Design the body that tilts in a robot's forearm fork and carries the last reducer. Datum: where bend axis and tool axis cross.

The fork is 84 wide. On one side the bend reducer's output face stands 24 from the centre, with six M5 threads on a 27 circle, a 13 centre bore and a 4 mm dowel at radius 22.5; its 63 case surrounds it. Under the screws' heads lies a steel disc, 37 across and 1.5 thick, whose 13 pilot goes through the body into the output's bore. On the other side a bearing carrier enters, with a 38 pilot that has its own O-ring, and six M4 screws on a 49 circle, seated at 41.

The tool reducer sits 66 ahead: 48 pilot, 4 long, and eight M4 screws on 71. Behind it a shaft runs in two 12 × 28 × 8 bearings, from 30 to 62 ahead, and ends in a mitre gear 25.4 across, which must go in from the front. The gears run in grease. Peak bending torque is 54 N m. 400 a year.

The body is a barrel across the fork with a neck towards the tool, hollow both ways. That is a sand casting in A356 with a bent core, bored to size afterwards.

The barrel is 92 across and 82 wide, which leaves 1 mm to each cheek. A 65 recess clears the reducer's case and ends in a web 4.5 thick that lies on the output. The 38 bore from the other side reaches the same web, so the six M5 screws go in through it before the bearing carrier closes it.

The neck widens to 80 for the eight screws on 71. Its 28 bearing bore stops at a shoulder 30 ahead. Beyond that the bore is 26: the mitre gear passes, and 1 mm is left to support the bearing's rim.

An O-ring groove between the pilot and the screws keeps the grease in at the front. The web's 13 bore and its screw holes also open into the gear room, so the disc, the screws and the output's face are bedded in liquid gasket; the disc's pilot centres the body on the reducer as well. Two M6 threads into the gear room take a nipple and an outlet plug.

The model, in FreeCAD:

```python
"""Wrist body. x runs along the bend axis (J5), with its reducer on +x; the tool axis (J6) points to -y."""

import math
import FreeCAD as App
import Part
from FreeCAD import Vector


def frame(origin, x_dir, z_dir):
    return App.Placement(origin, App.Rotation(x_dir, z_dir.cross(x_dir), z_dir, "ZXY"))


def up(z, x=0, y=0):
    return frame(Vector(x, y, z), Vector(1, 0, 0), Vector(0, 0, 1))


def down(z, x=0, y=0):
    return frame(Vector(x, y, z), Vector(1, 0, 0), Vector(0, 0, -1))


def right(x, y=0, z=0):
    return frame(Vector(x, y, z), Vector(0, 1, 0), Vector(1, 0, 0))


def left(x, y=0, z=0):
    return frame(Vector(x, y, z), Vector(0, -1, 0), Vector(-1, 0, 0))


def ahead(h, x=0, z=0):
    """Looks toward -y, h in front of the origin."""
    return frame(Vector(x, -h, z), Vector(1, 0, 0), Vector(0, -1, 0))


def behind(h, x=0, z=0):
    return frame(Vector(x, -h, z), Vector(-1, 0, 0), Vector(0, 1, 0))


def polar(r, angle):
    return r * math.cos(math.radians(angle)), r * math.sin(math.radians(angle))


def ring(pcd, count, start=0):
    return [polar(pcd / 2, start + 360 * k / count) for k in range(count)]


def outline(points):
    """A flat face through points (u, v); a third number rounds that corner."""
    corners = [Vector(p[0], p[1], 0) for p in points]
    joints = []
    for k, corner in enumerate(corners):
        if len(points[k]) == 3:
            r = points[k][2]
            a = (corners[k - 1] - corner).normalize()
            b = (corners[(k + 1) % len(corners)] - corner).normalize()
            half = a.getAngle(b) / 2
            reach = r / math.tan(half)
            middle = corner + (a + b).normalize() * (r / math.sin(half) - r)
            joints.append((corner + a * reach, middle, corner + b * reach))
        else:
            joints.append((corner,))
    edges = []
    for k, joint in enumerate(joints):
        edges.append(Part.makeLine(joints[k - 1][-1], joint[0]))
        if len(joint) == 3:
            edges.append(Part.Arc(*joint).toShape())
    return Part.Face(Part.Wire(edges))


def turn(profile, plane):
    """Revolves a profile of (radius, height) about the plane's normal."""
    section = outline(profile).rotated(Vector(0, 0, 0), Vector(1, 0, 0), 90)
    solid = section.revolve(Vector(0, 0, 0), Vector(0, 0, 1), 360)
    return solid.transformed(plane.toMatrix())


def rod(d, start, end, plane):
    return turn([(0, start), (d / 2, start), (d / 2, end), (0, end)], plane)


def prism(points, start, end, plane):
    face = outline(points).translated(Vector(0, 0, start))
    return face.extrude(Vector(0, 0, end - start)).transformed(plane.toMatrix())


def box(u0, u1, v0, v1, r=None):
    return [(u, v, r) if r else (u, v) for u, v in ((u0, v0), (u1, v0), (u1, v1), (u0, v1))]


PITCH = {3: 0.5, 4: 0.7, 5: 0.8, 6: 1, 8: 1.25, 10: 1.5, 12: 1.75, 16: 1.5, 20: 1.5, 32: 1.5}
CLEAR = {3: 3.4, 4: 4.5, 5: 5.5, 6: 6.6, 8: 9, 10: 11, 16: 18}
POINT = math.tan(math.radians(20))  # cone of a 140 degree drill
LEAD_IN = 0.5


def pilot_drill(d, depth, kind):
    """Diameter and full depth of the drill that goes first."""
    if kind == "tapped":
        return round(d - PITCH[d] + 0.001, 1), depth + 2 * PITCH[d]
    return (d - 0.2, depth + 1) if kind == "reamed" else (d, depth)


def drill(plane, spots, d, depth, kind="plain", through=True):
    r = d / 2
    profile = [(0, 0.2), (r, 0.2)]
    if through:
        profile += [(r, -depth - 0.2), (0, -depth - 0.2)]
    else:
        pilot, deep = pilot_drill(d, depth, kind)
        profile.append((r, -depth))
        if pilot < d:
            profile += [(pilot / 2, -depth), (pilot / 2, -deep)]
        profile.append((0, -deep - POINT * pilot / 2))
    return [turn(profile, plane * App.Placement(Vector(u, v, 0), App.Rotation())) for u, v in spots]


def tapped(plane, spots, m, depth, through=False):
    return drill(plane, spots, m, depth, "tapped", through)


def passing(plane, spots, m, depth):
    return drill(plane, spots, CLEAR[m], depth)


def reamed(plane, spots, d, depth, through=False):
    return drill(plane, spots, d, depth, "reamed", through)


def zero_mark(plane, depth=4, through=False):
    """One of a pair across a joint: the pins of a gauge enter both only at the joint's zero."""
    return drill(plane, [(0, 0)], 3, depth, through=through)


def bore(plane, steps):
    """Stepped bore of (diameter, depth), the widest first; every step has a lead-in."""
    profile, top = [(0, 0.2), (steps[0][0] / 2 + LEAD_IN, 0.2)], 0
    for d, depth in steps:
        profile += [(d / 2 + LEAD_IN, -top), (d / 2, -top - LEAD_IN), (d / 2, -depth)]
        top = depth
    return turn([*profile, (0, -top)], plane)


FORK_GAP = 84
BARREL_D, WRIST_NECK_D, WRIST_SEAT, WRIST_SIDE, WRIST_PAD = 92, 80, 66, FORK_GAP / 2 - 1, 42.5


def wrist_skin():
    r, side, seat = BARREL_D / 2, WRIST_SIDE, WRIST_SEAT
    barrel = turn([(0, -side), (r, -side), (r, -15, 1), (r - 2, -13), (r - 2, 11), (r, 13, 1), (r, side), (0, side)], right(0))
    neck = turn([(0, 10), (30, 10), (36, 40), (WRIST_NECK_D / 2, 54), (WRIST_NECK_D / 2, seat), (0, seat)], ahead(0))
    skin = barrel.fuse(neck)
    for way in (1, -1):  # a pad above and below the neck; the upper one has the zero mark of J6
        skin = skin.fuse(prism(box(-13, 13, way * 32, way * WRIST_PAD, 2), 50, 62, ahead(0)))
    return skin.removeSplitter()


GROOVE_W = 2.8
GROOVE_DEPTH = 1.55


def groove_radii(inner):
    return inner / 2 - 0.3, inner / 2 - 0.3 + GROOVE_W


def seal_groove(inner, z, way, plane):
    return turn(box(*groove_radii(inner), z - way, z + way * GROOVE_DEPTH), plane)


class SW17:
    flange = 10
    pcd = 71
    count = 8
    body = 63
    out_z = 37
    out_pcd = 27
    out_count = 6
    out_m = 5
    pilot = 48
    pilot_l = 4


SW17_BORE, BEND_DOWEL_D, BEND_DOWEL_L, BEND_DOWEL_AT = 13, 4, 12, 22.5  # the pilot bore (H7) in the output, and the dowel of J5

BEARINGS = {"6001": (12, 28, 8)}
BEND_SEAT = 51
SPIGOT_RELIEF = 0.3  # open beyond the end of the J6 reducer's pilot, so that only the face under the screws bears
BEND_OUT, WEB_T, CROSS_BORE, TRUNNION_PCD = BEND_SEAT + SW17.flange - SW17.out_z, 4.5, 38, 49
INNER_BEARING = 30
NECK_BORE, NECK_BORE_END = 26, 12  # passes the mitre gear; its mouth is the shoulder of a 6001 bearing, 26 at most, and has no chamfer
NECK_SEAL = 55  # O-ring under the flange of the J6 reducer, between its pilot and its screws
WRIST_HOLES = dict(
    output=passing(right(BEND_OUT), ring(SW17.out_pcd, SW17.out_count, 90), SW17.out_m, WEB_T),
    dowel=reamed(right(BEND_OUT), [(BEND_DOWEL_AT, 0)], BEND_DOWEL_D, BEND_DOWEL_L / 2),
    trunnion=tapped(left(-WRIST_SIDE), ring(TRUNNION_PCD, 6, 30), 4, 9),
    unit=tapped(ahead(WRIST_SEAT), ring(SW17.pcd, SW17.count, 180 / SW17.count), 4, 7.5),
    nipple=tapped(behind(2 - BARREL_D / 2), [(0, 0)], 6, (BARREL_D - CROSS_BORE) / 2 - 1, True),  # both into the room of the mitre gears
    outlet=tapped(down(2 - BARREL_D / 2), [(0, 0)], 6, (BARREL_D - CROSS_BORE) / 2 - 1, True),
    zero5=zero_mark(up(BARREL_D / 2, 6 - WRIST_SIDE)),
    zero6=zero_mark(up(WRIST_PAD, 0, -56)),
)
WRIST_SEATS = dict(
    output=bore(right(WRIST_SIDE), [(SW17.body + 2, WRIST_SIDE - BEND_OUT), (SW17_BORE, WRIST_SIDE - BEND_OUT + WEB_T + 1)]),
    cross=bore(left(-WRIST_SIDE), [(CROSS_BORE, WRIST_SIDE + BEND_OUT - WEB_T), (SW17_BORE, WRIST_SIDE + BEND_OUT - 2)]),
    neck=bore(ahead(WRIST_SEAT), [(SW17.pilot, SW17.pilot_l + SPIGOT_RELIEF), (BEARINGS["6001"][1], WRIST_SEAT - INNER_BEARING)]),
)

body = wrist_skin()
for seat in WRIST_SEATS.values():
    body = body.cut(seat)
body = body.cut(rod(NECK_BORE, NECK_BORE_END, INNER_BEARING, ahead(0)))
body = body.cut(seal_groove(NECK_SEAL, WRIST_SEAT, -1, ahead(0)))
for holes in WRIST_HOLES.values():
    for hole in holes:
        body = body.cut(hole)

result = body.removeSplitter()
Part.show(result)
```
